An ink cup rests on a sliding plate and must stay where it is while the plate moves. Two upright pins in an arm above it do this. Lifted by hand, they free the cup for cleaning.

- The arm is 40 mm thick, with reamed 10 mm holes 28 mm apart. An M5 thumb screw bears on each pin from the side, 10 mm below the arm's top.
- The cup's top is 3 mm below the arm. It has matching blind holes, 5 mm deep, of 10.2 and 11 mm. The 10.2 mm hole has a 0.5 mm lead-in.
- The pins must not press the cup down.
- The plate drags on the cup with about 30 N, in both directions.
- The cup is put back by eye, so it may stand slightly off.
- Solvent and ink get on everything here.
- Quantity: 120 a year.

Stainless 303 stands the cleaning solvent and turns well. The shank is 9.96 mm in diameter, a hand-sliding fit in the arm. A plain shank may not stay one: the thumb screw bears on it, and a burr of more than 0.04 mm there jams the pin in its hole. So the shank has a groove 9.4 mm in diameter, from 7 to 20 mm below the head. The screw bears in it with the pin down or lifted by up to 7.5 mm, which is 3 mm clear of the cup.

A head 18 mm across and 10 mm high rests on the arm and sets the depth. It also gives fingers a grip, and at 28 mm spacing the two heads stay 10 mm apart. The shank below it is 47.5 mm long: 40 mm through the arm, 3 mm across the gap and 4.5 mm into the cup. That leaves 0.5 mm under the tip, so the pin never presses on the cup.

The last 2.5 mm taper at 20 degrees to about 8.1 mm. This finds either hole when it stands up to about 1.4 mm off, and draws the cup into place. Below the lead-in of the 10.2 mm hole, 1.5 mm of full diameter then takes the drag. At 30 N the bending stress is only a few MPa.

The model, in build123d:

```python
"""Cup pin."""

import math
from typing import NamedTuple
from build123d import *

class Turned(NamedTuple):
    """A round piece, as (diameter, length) steps from z = 0 upward, outside and inside. A bore of 0 is solid."""

    outside: list
    inside: list = []

    @property
    def length(self):
        return sum(length for _, length in self.outside)

    @property
    def d(self):
        return max(d for d, _ in self.outside)


LEAD_IN = 0.5
CUP_PIN = Turned([(9.96, 27.5), (9.4, 13), (9.96, 7), (18, 10)])  # the thumb screw bears in the groove, where its burr can't jam the pin
CUP_PIN_TIP, CUP_PIN_TAPER = 2.5, 20  # draws the cup into place


def half_section(shape):
    """The sketch that a turned piece is revolved from, with a lead-in at both ends."""
    def steps(rows):
        ends = [sum(length for _, length in rows[:k]) for k in range(len(rows) + 1)]
        return [(d / 2, z) for k, (d, _) in enumerate(rows) for z in ends[k:k + 2]]

    with BuildSketch(Plane.XZ) as section:
        Polygon(*steps(shape.outside), *steps(shape.inside or [(0, shape.length)])[::-1], align=None)
        for end in (0, -1):
            corners = section.vertices().group_by(Axis.Y)[end].sort_by(Axis.X)
            if corners[-1].X - corners[0].X > 3 * LEAD_IN:
                chamfer([corner for corner in corners if corner.X > 0], LEAD_IN)
    return section.sketch


r = CUP_PIN.outside[0][0] / 2
with BuildPart() as pin:
    revolve(half_section(CUP_PIN), Axis.Z)
    with BuildSketch(Plane.XZ):
        Polygon((r - CUP_PIN_TIP * math.tan(math.radians(CUP_PIN_TAPER)), 0), (r, 0), (r, CUP_PIN_TIP), align=None)
    revolve(axis=Axis.Z, mode=Mode.SUBTRACT)

result = pin.part
```
